- Turns a robot's gripper and hangs it from a crossed-roller bearing.
- Datum: the wrist axis and the underside of the bearing's inner ring. That ring has a 55 mm bore and eight M5 screws on a 65 mm circle, which reach 10 mm below it.
- The plate round the bearing has a 90 mm opening and ends 13.9 mm below the datum.
- Pinion: module 2, 28 teeth, axis 98 mm away, teeth from 15 to 37 mm below the datum.
- The gripper's neck, 58 mm in diameter, ends 33 mm below the datum. It has six M6 threads on a 42 mm circle and a 25 mm bore for hose and leads.
- Torque: 57 N m steady, 140 peak, both ways. 85 kg hangs below.
- Dusty air, little grease.
- 60 a year.

One piece joins bearing, gear and neck, so there is no extra joint to work loose. The 98 mm centre distance and the pinion's 28 teeth leave 70 for the wheel. Its teeth are 20 mm wide, 1 mm inside the pinion's at each end.

At 140 N m the tooth force is 2 kN, about 116 MPa at the root. Pre-hardened 42CrMo4 bar carries that without later heat treatment, which would distort the seats. The blank is turned and drilled, then the teeth are hobbed.

A 78 mm hub, 16 mm high, passes through the plate's opening and keeps the teeth 2 mm below it. On top, a 3 mm spigot centres the wheel in the bearing, with eight blind M5 holes round it. Below, a 58 mm recess, 3 mm deep, centres the neck. Six 6.6 mm holes let long screws pull the neck up from above, and the 25 mm bore continues the way for hose and leads.

CAD program (build123d, mm):

```python
"""Wrist wheel.

z points up the wrist axis from the lower face of the teeth; the brief's datum, the underside of the bearing's inner ring, lies at z = 36.
"""

import math
from collections import namedtuple
from build123d import *

Z = Vector(0, 0, 1)
SIDES = (-1, 1)
CUT = Mode.SUBTRACT


def circle_of(d, count, start=0, centre=(0, 0)):
    turns = [math.radians(start + k * 360 / count) for k in range(count)]
    return [(centre[0] + d / 2 * math.cos(a), centre[1] + d / 2 * math.sin(a)) for a in turns]


PITCH = {3: 0.5, 4: 0.7, 5: 0.8, 6: 1, 8: 1.25, 10: 1.5, 12: 1.75, 16: 2}
CLEAR = {3: 3.4, 4: 4.5, 5: 5.5, 6: 6.6, 8: 9, 10: 11, 12: 13.5, 16: 16.5}
LEAD_IN = 0.5
BACKLASH = 0.04  # of the module, off each cut tooth
CROSS_BORE = 55
CROSS_INNER = circle_of(65, 8, 22.5)
WRIST_MODULE = 2
WRIST_TEETH = 70
WRIST_FACE = 20
WRIST_HUB = 78
WRIST_HUB_L = 16
SPIGOT_H = 3
NECK_D = 58
NECK_BORE = 25
NECK_SCREWS = circle_of(42, 6)
Bore = namedtuple("Bore", "kind d at way depth blind pitch")
BORES = []  # the wheel's drilled and tapped holes, listed for machining


def at(point, way=Z, x=None):
    """A place whose z axis points along way."""
    return Plane(origin=point, z_dir=way, x_dir=x).location


def on_z(z, points):
    return [(x, y, z) for x, y in points]


def barrel(d, points, way, length, mode=Mode.ADD):
    with Locations(*[at(p, way) for p in points]):
        Cylinder(d / 2, length, align=(Align.CENTER, Align.CENTER, Align.MIN), mode=mode)


def disc(d, z0, z1, mode=Mode.ADD):
    barrel(d, [(0, 0, min(z0, z1))], Z, abs(z1 - z0), mode)


def drilled(d, points, way, depth, blind=False, kind="drill", pitch=None):
    barrel(d, points, way, depth, CUT)
    BORES.extend(Bore(kind, d, Vector(p), way, depth, blind, pitch) for p in points)


def tapped(m, points, way, depth, blind=False, pitch=None):
    pitch = pitch or PITCH[m]
    drilled(m, points, way, depth, blind, "tap", pitch)
    if blind:
        barrel(round(m - pitch + 0.01, 1), points, way, depth + 3 * pitch, CUT)


def gear(module, teeth, backlash, addendum=1.0, dedendum=1.25):
    """A 20 degree involute outline with a tooth on +x."""
    pitch = module * teeth / 2
    base, tip, root = pitch * math.cos(math.radians(20)), pitch + addendum * module, pitch - dedendum * module
    involute = lambda r: math.tan(a := math.acos(min(1, base / r))) - a
    half = lambda r: (math.pi * module / 2 - backlash) / (2 * pitch) + involute(pitch) - involute(r)
    spot = lambda r, a: (r * math.cos(a), r * math.sin(a))
    start, step = max(base, root), 2 * math.pi / teeth
    radii = [start + (tip - start) * f for f in (0, 0.12, 0.35, 0.65, 1)]
    edges = []
    for a in (k * step for k in range(teeth)):
        for side in SIDES:
            edges.append(Edge.make_spline([Vector(spot(r, a + side * half(r))) for r in radii]))
            if root < base:
                edges.append(Edge.make_line(spot(root, a + side * half(base)), spot(base, a + side * half(base))))
        edges.append(Edge.make_three_point_arc(spot(tip, a - half(tip)), spot(tip, a), spot(tip, a + half(tip))))
        edges.append(Edge.make_three_point_arc(spot(root, a + half(start)), spot(root, a + step / 2), spot(root, a + step - half(start))))
    return Face(Wire(edges))


def rims(part, d, *heights):
    """The round edges of that diameter about z at these heights."""
    return [e for e in part.edges().filter_by(GeomType.CIRCLE) if abs(e.radius - d / 2) < 1e-3 and any((e.arc_center - Z * z).length < 1e-3 for z in heights)]


seat = WRIST_FACE + WRIST_HUB_L
with BuildPart() as wheel:
    extrude(gear(WRIST_MODULE, WRIST_TEETH, BACKLASH * WRIST_MODULE), amount=WRIST_FACE, dir=Z)
    disc(WRIST_HUB, WRIST_FACE, seat)
    disc(CROSS_BORE - 0.03, seat, seat + SPIGOT_H)
    disc(NECK_BORE, 0, seat + SPIGOT_H, CUT)
    disc(NECK_D, 0, SPIGOT_H, CUT)
    chamfer(rims(wheel, CROSS_BORE - 0.03, seat + SPIGOT_H) + rims(wheel, NECK_D, 0), LEAD_IN)
    drilled(CLEAR[6], on_z(seat + SPIGOT_H, NECK_SCREWS), -Z, seat)
    tapped(5, on_z(seat, CROSS_INNER), -Z, 13, blind=True)

result = wheel.part
```
